Cooling water enters and leaves a vacuum reactor's double walls at five places. Each needs a short connection to which a pipe is joined.

- Pipe: 12.7 mm outside, butt welded with an orbital head, which needs at least 25 mm of free straight length
- Wall side: a plain 12.7 mm hole in 316L plate, 4 mm thick at four places and 8 mm at one; nothing may stand into the waterway behind it
- At the lid's inlet, one of the 4 mm places, a 20 mm carrier plate lies on the wall, with a 22 mm hole round the connection
- Water at 4 bar, up to 25 l/min
- The same piece must serve all five places
- 200 a year

A plain tube does it: 12.7 mm outside, 10 mm bore, 50 mm long, turned from 316L so that it welds to plate and pipe without a change of metal.

The length comes from the lid's inlet, not from the thickest wall. Set flush inside the 8 mm plate, a stub of 38 mm leaves 30 mm outside; in the 4 mm plates it leaves 34 mm. Both exceed the 25 mm that the welding head needs. But at the lid's inlet the 20 mm carrier plate surrounds the stub and leaves only 14 mm of those 34 mm clear, 11 mm too little for the head. The stub is thus 50 mm long: 4 mm in the plate, 20 mm through the carrier and 26 mm clear. The other places have 42 mm or more outside the plate, and one piece serves all five.

The 1.35 mm wall is set by welding, not by pressure: 0.4 MPa × 5 / 1.35 is only 1.5 MPa. At 25 l/min the water runs at 5.3 m/s through the bore. That is fast, but no faster than in a pipe of the same wall. There is no shoulder, since the fitter sets the end flush with the plate.

The part in FreeCAD (millimetres):

```python
"""Water stub."""

import FreeCAD as App
import Part
from FreeCAD import Vector

WATER_D = 12.7
WATER_BORE = 10
WATER_STUB_L = 50  # stands 26 clear of the lid's carrier, for the welding head

tube = Part.makeCylinder(WATER_D / 2, WATER_STUB_L)
bore = Part.makeCylinder(WATER_BORE / 2, WATER_STUB_L)

result = tube.cut(bore)
Part.show(result)
```
